A helicopter's 45 mm tail boom lies in the half-round seats of two blocks, 80 mm apart, and each needs a lower half that clamps it. From the boom's axis, the block's flat underside is 0.5 mm up and has M6 threads 31 mm to either side; an 18 mm tube runs parallel to the boom 44 mm below, and must be guided there but not gripped. The tail rotor's 50 N, far aft, loads the rear clamp with about 1.2 kN sideways. With two clamps to a craft, 48 are needed a year.

One piece can clamp the boom and guide the tube below it, so the cap is a flat profile milled from 16 mm plate of 6061-T6. All its shape lies in one plane apart from the two screw holes and their spot faces, which are cut across in a jig.

The upper face stops 0.5 mm below the boom's axis. With the block's own 0.5 mm this leaves a 1 mm gap, so the M6 screws squeeze the boom before the halves can meet. The shoulders are 76 mm wide and 17.5 mm deep, with 6.6 mm holes at ±31 mm, close beside the boom, to keep bending small. The 45 mm seat spreads the 1.2 kN over its side. The 3.5 mm radius between shoulder and taper reaches 0.65 mm under each screw's 10 mm head, which couldn't sit flat on it. So each screw hole has an 11 mm spot face from below, 0.2 mm deep, cut in the same jig.

Below, the cap tapers to a 26 mm wide foot. Its 18.5 mm hole leaves the tube 0.25 mm of play all round, and at least 3.7 mm of metal stands round the hole.

The part in build123d (millimetres):

```python
"""Boom cap."""

from build123d import *

X, Y, Z = Vector(1, 0, 0), Vector(0, 1, 0), Vector(0, 0, 1)
SIDES = (1, -1)
UP = (Align.CENTER, Align.CENTER, Align.MIN)
CLEAR = {3: 3.4, 4: 4.5, 5: 5.5, 6: 6.6, 8: 9, 10: 11}
BOOM_D = 45
BRACE_D = 18
BRACE_DROP = 44
CLAMP_T = 16
CLAMP_BOLT = 31
SPOT_D = 11
SPOT_DEPTH = 0.2


def at(point, z=Z, x=None):
    """The place whose z and x axes point these ways."""
    z = Vector(z)
    return Location(Plane(Vector(point), x_dir=x or (X if abs(z.normalized().X) < 0.9 else Y), z_dir=z))


def holes(points, d, depth, along=-Z, lead=0.0):
    """Holes from these points; lead chamfers their mouths."""
    with Locations([at(point, along) for point in points]):
        Cylinder(d / 2, depth, align=UP, mode=Mode.SUBTRACT)
        if lead:
            Cone(d / 2 + lead, d / 2, lead, align=UP, mode=Mode.SUBTRACT)


def outline(points, radius=0.0, mode=Mode.ADD):
    face = Face(Wire.make_polygon(points))
    add(face.fillet_2d(radius, face.vertices()) if radius else face, mode=mode)


def blend(sketch, inside, outside=0.0):
    """Rounds a sketch's inside corners for the cutter, and its outside ones."""
    for radius, convex in ((inside, False), (outside, True)):
        chosen = []
        for face in sketch.faces() if radius else []:
            for vertex in face.vertices():
                here = Vector(vertex)
                ways = [way for e in face.edges() for end, way in ((e @ 0, e % 0), (e @ 1, -(e % 1))) if (end - here).length < 1e-5]
                if ways[0].dot(ways[1]) > -0.98 and face.is_inside(here + (ways[0] + ways[1]).normalized() * 0.05) == convex:
                    chosen.append(vertex)
        if chosen:
            fillet(chosen, radius)


BOOM_R = BOOM_D / 2

with BuildPart() as part:
    with BuildSketch(Plane.XY.offset(-CLAMP_T / 2)) as plan:
        outline([(-38, -0.5), (-38, -18), (-24, -18), (-13, -BRACE_DROP - 13), (13, -BRACE_DROP - 13), (24, -18), (38, -18), (38, -0.5)][::-1])
        blend(plan, 3.5, 2)
        Circle(BOOM_R, mode=Mode.SUBTRACT)
    extrude(amount=CLAMP_T)
    holes([(0, -BRACE_DROP, CLAMP_T / 2)], BRACE_D + 0.5, CLAMP_T)
    holes([(side * CLAMP_BOLT, -18, 0) for side in SIDES], CLEAR[6], 18, Y)
    holes([(side * CLAMP_BOLT, -19, 0) for side in SIDES], SPOT_D, 1 + SPOT_DEPTH, Y)  # spot faces, where the radius reaches under the heads

result = part.part
```
